- One of two upright side walls of a small Moai figure that walks down a board. The walls stand 40 mm apart between centres and carry the cross plates listed here.
- Datum: the hip axis, 77 mm above the board. Distances are behind (+) or ahead (−), then up.
- Cross plates, 2.5 mm thick, with tab length and backward tilt: forehead (−17.2, 50.8), 7 mm, 24°; face (−27.3, 23.4), 7 mm, 25°; chin (−34.5, 0.3), 7 mm, 10°; head back (−7.4, 36.5), 34 mm, 4°.
- Hip bar 7.5 × 2.5 mm at the datum, its width rising 26.5° rearward. Stay 6.5 × 2.5 mm at (12.5, −32.3), its top leaning 26.5° forward.
- Heel sole, 2.5 mm thick: slot 6.9 × 2.4 mm at 18 behind, upper face at −71.1.
- A swinging shin passes through the wall. Its neck sweeps radii 40.7 to 47.0 mm and must stop after 10° forward. Its 21 mm tab, centred at (2, −51) and tilted 27.5°, is threaded through at assembly.
- Load: 25 N down into the hip bar.
- 400 a year, for dry indoor use.

Everything this wall does lies in one plane, so it is a single plate of 2.5 mm linden plywood, laser-cut, about 135 × 65 mm. The outline gives the brow, chin, chest and back.

Each slot is 0.1 mm smaller than its tab, so the plates grip. The stay's slot straddles the line of the back edge. A rounded patch keeps 2.5 mm of wood round it, so that the slot stays closed.

The shin needs two openings that run together. A curved window between radii 40.1 and 47.6 mm clears the neck by 0.6 mm, and its front edge ends the swing at 10°. Below it, a slit 3.7 mm wide lets the 21 mm tab through at assembly.

At the foot, a 7 mm tenon enters the heel sole by 2.3 mm. That is 0.2 mm short of the sole's underside, so the tenon never touches the board. Its corners are rounded 0.3 mm to lead it in.

The part in FreeCAD (millimetres):

```python
"""Statue side."""

import math
import FreeCAD as App
import Part
from FreeCAD import Vector

PLY = 2.5  # linden (shina) craft plywood, a special order; set it to each batch of sheet
GRIP = 0.1  # a slot is this much smaller than its tab; plates are also trapped or banded, but for the heel sole, which each step presses on
LEAD_IN = 0.3  # corner radius of a tab
SWING = 10
BAR_SEAT = 7.5
TAB = 7
HEEL_X = 18
HEEL_TOP = -71.1
TENON, TENON_DEPTH = 7, 2.3  # into the soles
FACE_LINE = [(-13.5, 61.5, 1), (-20.5, 54, 25), (-24.5, 42, 0.5), (-21, 40.5), (-23, 34.5, 10), (-31, 26.5, 18),
             (-40.5, 0, 55), (-39.5, -15.5, 3), (-26, -12)]
CHEST_LINE = [(-27.5, -53.5, 3), (-19, -69.5, 1), (-5, -72, 40), (12, HEEL_TOP)]
BACK_LINE = [(25, HEEL_TOP, 0.5), (15.5, -52, 30), (11.5, -30), (8, 5, 7), (-3.5, 7, 4), (-2.5, 55, 10), (-4.5, 61.5, 1)]
BROW_AT = (-17.2, 50.8)
BROW_TILT = 24
FACE_AT = (-27.3, 23.4)
FACE_TILT = 25
CHIN_AT = (-34.5, 0.3)
CHIN_TILT = 10
EAR_AT = (-7.4, 36.5)
EAR_TILT = 4
EAR_TAB = 34
LEG_GAP = 0.6
SHIN_AT = (2, -51)
SHIN_TILT = 27.5
SHIN_TAB = 21
SHIN_NECK, SHIN_SHOULDER = 6, 1
SHIN_TOP = SHIN_TAB / 2 + SHIN_SHOULDER
WING_RISE = 26.5
STAY_S = -3.2
STAY_V = -34.5
STAY_HEIGHT = 6.5
STAY_WEB = 2.5


def sin(angle):
    return math.sin(math.radians(angle))


def cos(angle):
    return math.cos(math.radians(angle))


def turned(point, angle, at=(0, 0)):
    """A point turned anticlockwise about the origin, then moved to at."""
    x, y = point
    return (at[0] + x * cos(angle) - y * sin(angle), at[1] + x * sin(angle) + y * cos(angle))


def on_plate(at, tilt, up, back=0):
    """A place in the side view, measured along and square to a cross plate."""
    return turned((back, up), -tilt, at)


def on_shin(up, back):
    return on_plate(SHIN_AT, SHIN_TILT, up, back)


def stay_corner(back, up):
    return turned((STAY_S + back * PLY / 2, STAY_V + up * STAY_HEIGHT / 2), WING_RISE)


def outline(corners):
    """A plate through the corners, rounded where they give a radius."""
    points = [Vector(corner[0], corner[1], -PLY / 2) for corner in corners]
    bends = []
    for i, corner in enumerate(corners):
        point = points[i]
        radius = corner[2] if len(corner) == 3 else 0
        if not radius:
            bends.append([point])
            continue
        to_last = (points[i - 1] - point).normalize()
        to_next = (points[(i + 1) % len(points)] - point).normalize()
        half = to_last.getAngle(to_next) / 2
        inward = (to_last + to_next).normalize()
        setback = radius / math.tan(half)
        bends.append([point + to_last * setback,
                      point + inward * (radius / math.sin(half) - radius),
                      point + to_next * setback])
    edges = []
    for i, bend in enumerate(bends):
        edges.append(Part.LineSegment(bends[i - 1][-1], bend[0]).toShape())
        if len(bend) == 3:
            edges.append(Part.Arc(*bend).toShape())
    return Part.Face(Part.Wire(edges)).extrude(Vector(0, 0, PLY))


def rectangle(width, height, at=(0, 0), angle=0, radius=0):
    """A rectangular plate centred on at and turned anticlockwise."""
    x, y = width / 2, height / 2
    return outline([(*turned(corner, angle, at), radius) for corner in [(-x, -y), (x, -y), (x, y), (-x, y)]])


def disc(radius):
    return Part.makeCylinder(radius, PLY, Vector(0, 0, -PLY / 2))


def sole_tenon(x, top):
    front, back, end = x - TENON / 2, x + TENON / 2, top - TENON_DEPTH
    return [(front, top), (front, end, LEAD_IN), (back, end, LEAD_IN), (back, top)]


def cut_slot(plate, length, at=(0, 0), tilt=0, plies=1):
    """Cuts a slot that grips a tab."""
    return plate.cut(rectangle(plies * PLY - GRIP, length - GRIP, at, -tilt))


def stride_window():
    """The shin's neck swings in this window, whose front edge ends the stride; the shin's tab is threaded through its slit."""
    front, back = -PLY / 2, PLY / 2 + LEG_GAP
    swept = [on_shin(SHIN_TAB, back), turned(on_shin(SHIN_TAB, front), -SWING), turned(on_shin(0, front), -SWING), on_shin(0, back)]
    window = disc(math.hypot(*on_shin(SHIN_TOP - SHIN_NECK, PLY / 2)) + LEG_GAP)
    window = window.cut(disc(math.hypot(*on_shin(SHIN_TOP, -PLY / 2)) - LEG_GAP))
    window = window.common(outline(swept))
    slit = rectangle(2 * back, SHIN_TAB, on_shin(-LEG_GAP, 0), -SHIN_TILT)
    return window.fuse(slit).removeSplitter()


side = outline(FACE_LINE + CHEST_LINE + sole_tenon(HEEL_X, HEEL_TOP) + BACK_LINE)
side = side.fuse(rectangle(PLY + 2 * STAY_WEB, STAY_HEIGHT + 2 * STAY_WEB, stay_corner(0, 0), WING_RISE, STAY_WEB)).removeSplitter()
side = cut_slot(side, TAB, BROW_AT, BROW_TILT)
side = cut_slot(side, TAB, FACE_AT, FACE_TILT)
side = cut_slot(side, TAB, CHIN_AT, CHIN_TILT)
side = cut_slot(side, EAR_TAB, EAR_AT, EAR_TILT)
side = cut_slot(side, BAR_SEAT, tilt=90 - WING_RISE)
side = cut_slot(side, STAY_HEIGHT, stay_corner(0, 0), -WING_RISE)  # shut all round the stay
side = side.cut(stride_window())

result = side.removeSplitter()
Part.show(result)
```
